The middle and ring fingers of a robotic hand each start with this bone. Datum: its base pin; x along the bone, y along the pin, z toward the palm side.

- Base joint: the palm's tongue is 7 mm wide and stops the straight bone 10 mm from the pin. Bend 0 to 90°, on one finger from -6°. The pin is a slotted M3 x 16 screw with a plain shank and 3.6 mm of thread.
- Next joint: M2 pin at (49, 0, -2.2), bend 0 to 100°. The next bone's fork is 6.6 mm wide inside and 18 mm outside, 8 mm in radius, its floor 7 mm from the pin.
- A 0.5 mm closing line passes 6.5 and 3.6 mm to the palm side of the two pins; a 1.5 mm elastic cord passes 3.5 and 4.2 mm behind them.
- Load: 2.45 N at mid-length; line up to 93 N when stalled.
- The neighbouring finger's axis is 26.4 mm away.
- 40 a year; storage up to 50 °C.

Two cheeks take the palm's tongue, with 0.3 mm of play on each side. They are 23 mm wide overall, which leaves 3.4 mm to a like finger beside them. Beyond them the bone narrows to 13.5 mm and ends in a 6 mm tongue for the next fork.

The pin's hole is 3.1 mm as far as a seat 0.6 mm deep in the far cheek, then a 2.6 mm pilot. The shank stops there, so tightening the screw can't squeeze the cheeks onto the tongue.

The line runs in a 2 mm square channel under a roof with rounded lips of 1.8 mm radius, and onto a drum in the far tongue that sets its arm. The cord has its own 2.2 mm bore near the back.

The back is cut flat, 9 mm behind the pin. The bone is printed on it in PETG, with layers running lengthwise, and then drilled for its pins.

The part in CadQuery (millimetres):

```python
"""Long finger base."""

import math
import cadquery as cq


class Pin:
    def __init__(self, d, pilot):
        self.d, self.pilot = d, pilot


class Knuckle:
    def __init__(self, wide, bulb, back, tongue, crotch, arm, cord, duct, pin, notch, bend, mouth):
        self.wide, self.bulb, self.back, self.tongue = wide, bulb, back, tongue
        self.crotch, self.arm, self.cord, self.duct = crotch, arm, cord, duct
        self.pin, self.notch, self.bend, self.mouth = pin, notch, bend, mouth


class Bone:
    def __init__(self, long, waist, near, far):
        self.long, self.waist, self.near, self.far = long, waist, near, far


LEAD_IN = 0.5
STOUT_PIN = Pin(3, 2.6)
THIN_PIN = Pin(2, 1.7)
BASE = Knuckle(23, 11, 9, 7, 10, 6.5, 3.5, 2, STOUT_PIN, 2, 90, 6.8)
MIDDLE = Knuckle(18, 8, 6.8, 6, 7, 3.6, 4.2, 4, THIN_PIN, 0, 100, 4.9)
SIDE_PLAY, RIM_PLAY, STOP_PLAY, BACK_NOTCH = 0.3, 0.5, 0.1, 4
PIN_SNUG, PIN_PLAY, PIN_IN = 0.1, 0.2, 0.6  # a pin is snug in the cheeks and free in the tongue; its shank stops PIN_IN deep in the far cheek
LINE_D, CORD_D = 0.5, 1.5  # braided polyethylene line of 350 N, and braided elastic cord of 2 mm as it is when stretched
CHANNEL, ROOF, LIP = 2, 0.3, 1.8  # the line's square channel: its roof lies just over the line and ends in round lips
CORD_WAY, GROOVE_W = 2.2, 2.4
DRUM_REACH = 3.6  # a drum reaches no farther than this from its middle along the bone; the one here has a radius of 3.4 mm, so it stays round
CROWN, BELLY = 0.8, 3.3  # so much of a bone's rounded back is cut flat, to print on; so much lies over its channel
LONG_BASE_BONE = Bone(49, 13.5, BASE, MIDDLE)


def polar(r, angle):
    return cq.Vector(r * math.cos(math.radians(angle)), r * math.sin(math.radians(angle)))


def bore(a, b, d, past=0.0):
    """A straight hole from a to b, and past both."""
    way = (b - a).normalized()
    return cq.Solid.makeCylinder(d / 2, (b - a).Length + 2 * past, a - way * past, way)


def mouth(at, way, d):
    """The lead-in of a hole that opens at a place, towards way."""
    return cq.Solid.makeCone(d / 2 - 0.05, d / 2 + 2 * LEAD_IN, 2 * LEAD_IN + 0.05, at - way * LEAD_IN, way)


def section(x, wide, top, belly, full=2.2):
    """A bone's outline at x; full is 2 for an ellipse, and more for a squarer one."""
    ring = [polar(1, 360 * k / 16 - 90) for k in range(16)]
    ring = [p * (abs(p.x) ** full + abs(p.y) ** full) ** (-1 / full) for p in ring]
    points = [cq.Vector(x, p.x * wide / 2, (top + belly) / 2 + p.y * (belly - top) / 2) for p in ring]
    return cq.Wire.assembleEdges([cq.Edge.makeSpline(points, periodic=True, parameters=list(range(17)))])


def sections(rows, start):
    """Outlines through rows (x, width, back, belly) that flow into each other; start is the depth of the dome before them."""
    x, wide, top, belly = rows[0]
    mid, half = (top + belly) / 2, (belly - top) / 2
    dome = [(x - start * p.y, wide * p.x, mid - half * p.x, mid + half * p.x) for p in (polar(1, a) for a in (79, 68, 54, 38, 20))]

    between = []
    for a, b in zip(rows, rows[1:]):
        steps = max(round((b[0] - a[0]) / 3.5), 1)
        for t in (k / steps for k in range(steps)):
            ease = t * t * (3 - 2 * t)
            between.append((a[0] + (b[0] - a[0]) * t, *(u + (v - u) * ease for u, v in zip(a[1:], b[1:]))))
    return [section(*row) for row in dome + between + [rows[-1]]]


bone = LONG_BASE_BONE
k, far_k = bone.near, bone.far
Y = cq.Vector(0, 1, 0)

# The next pin lies nearer the back, so that the back of the finger is straight.
far_pin = cq.Vector(bone.long, 0, far_k.back - k.back)

# The ends of the roof of the line's channel, on the bone's palm side.
line_exit = cq.Vector(-far_k.mouth, 0, far_k.arm + ROOF)
a, b = cq.Vector(k.crotch, 0, k.arm + ROOF), far_pin + line_exit

# The bone, with its back cut flat.
top = -k.back - CROWN
waist = min(1.7 * k.bulb, 0.55 * bone.long)
head = (max(0.82 * far_k.wide, bone.waist), top, far_pin.z + far_k.crotch + CROWN)
rows = [
    (0, k.wide, -k.bulb, k.bulb),
    (waist, bone.waist, top, a.z + (b.z - a.z) * (waist - a.x) / (b.x - a.x) + BELLY),
    (bone.long - 0.5 * far_k.bulb, *head),
    (bone.long + far_k.crotch + 1, *head),
]
part = cq.Workplane(obj=cq.Solid.makeLoft(sections(rows, start=k.bulb)))
part = part.cut(cq.Workplane(origin=(0, 0, -k.back)).rect(4 * bone.long, 4 * k.wide).extrude(-k.bulb))

# The slot between the cheeks; its mouth flares, as a lead-in.
half, flare = k.tongue / 2 + SIDE_PLAY, 0.8 * k.bulb
cheek_side = [(k.crotch, half), (-flare, half), (-flare - 4, half + 4 * LEAD_IN)]
slot = (
    cq.Workplane("XY")
    .polyline(cheek_side + [(x, -y) for x, y in cheek_side[::-1]])
    .close()
    .extrude(2 * k.bulb, both=True)
)
notch = cq.Workplane(origin=(k.crotch, 0, BACK_NOTCH - k.back)).rect(2 * k.notch, 2 * half).extrude(-k.bulb)
part = part.cut(slot).cut(notch)

# The pin's hole through the cheeks: plain as far as its seat, then a pilot for its thread.
seat = Y * -(half + PIN_IN)
part = (
    part.cut(bore(seat, seat + Y * k.wide, k.pin.d + PIN_SNUG))
    .cut(bore(seat, seat - Y * k.wide, k.pin.pilot))
    .cut(mouth(Y * (k.wide / 2), Y, k.pin.d + PIN_SNUG))
)

# The tongue of the far knuckle, with a stop at each end of its bend.
k = far_k
far, rim, room = 3 * k.bulb, k.crotch - RIM_PLAY, k.bulb + RIM_PLAY
side = cq.Workplane("XZ", origin=far_pin.toTuple())
shut = [polar(k.crotch - STOP_PLAY, k.bend) + polar(along, k.bend + 90) for along in (0, 0.9 * k.bulb + 0.4)]
swept = (  # what the fork's floor sweeps
    side.polyline([(0, 0), (0, -far), (far, -far), (far, far), shut[1] + polar(far, k.bend), shut[1], shut[0]])
    .close()
    .extrude(k.wide, both=True)
)
nose = (
    side.polyline([(0, 0), (0, -rim), polar(rim, -62), (k.crotch, -0.5 * k.back), (k.crotch, -0.1 * k.back), polar(rim, 12)])
    .close()
    .extrude(k.wide, both=True)
)
part = part.cut(swept.cut(side.circle(rim).extrude(k.wide, both=True)).cut(nose))

edge = polar(room, k.bend + 90)
turn = edge + polar(far, k.bend)
for way in (1, -1):
    cheek = (  # room for a cheek
        side.workplane(offset=way * k.tongue / 2)
        .moveTo(edge.x, edge.y)
        .threePointArc(polar(room, k.bend / 2 + 180), (0, -room))
        .lineTo(0, -far)
        .lineTo(far, -far)
        .lineTo(far, far)
        .lineTo(turn.x, turn.y)
        .close()
        .extrude(way * k.wide)
    )
    part = part.cut(cheek)

part = part.cut(bore(far_pin - Y * k.tongue, far_pin + Y * k.tongue, k.pin.d + PIN_PLAY))
for way in (1, -1):
    part = part.cut(mouth(far_pin + Y * (way * (k.tongue / 2 + 0.2)), Y * way, k.pin.d + PIN_PLAY))

# The groove for line and cord round the tongue's drum; it runs on along the back.
cord_exit = k.bulb + 0.7  # how far before its pin the cord's channel opens into the groove
palm_side, back = k.arm - LINE_D / 2, k.cord - CORD_D / 2
centre, radius = (palm_side - back) / 2, (palm_side + back) / 2
far, under, over = 2 * k.bulb, GROOVE_W / 2 - k.duct, line_exit.z - CHANNEL
groove = (
    side.polyline([(0, under), (-cord_exit, under), (-cord_exit, -far), (far, -far), (far, far),
                   (line_exit.x, far), (line_exit.x, over), (0, over)])
    .close()
    .extrude(GROOVE_W / 2, both=True)
)
drum = side.moveTo(0, centre).ellipse(min(radius, DRUM_REACH), radius).extrude(GROOVE_W / 2, both=True)
part = part.cut(groove.cut(drum))

# The line's channel under a roof from a to b.
high = max(a.z, b.z) + 2 * LIP
channel = (
    cq.Workplane("XZ", origin=(0, CHANNEL / 2, 0))
    .polyline([(a.x - LEAD_IN, a.z - CHANNEL), (a.x, a.z - CHANNEL), (b.x, b.z - CHANNEL), (b.x + LEAD_IN, b.z - CHANNEL),
               (b.x + LEAD_IN, high), (a.x - LEAD_IN, high)])
    .close()
    .extrude(CHANNEL)
)
roof = (
    cq.Workplane("XZ", origin=(0, CHANNEL / 2, 0))
    .polyline([(a.x, a.z), (b.x, b.z), (b.x, high), (a.x, high)])
    .close()
    .extrude(CHANNEL)
    .edges("|Y")
    .edges("not >Z")
    .fillet(LIP)
)
part = part.cut(channel.cut(roof))

# The elastic cord's channel, in the bone's back.
cord_start = cq.Vector(bone.near.crotch, 0, -bone.near.duct)
cord_end = far_pin + cq.Vector(-cord_exit, 0, -k.duct)
part = part.cut(bore(cord_start, cord_end, CORD_WAY, past=0.5))

result = part
```
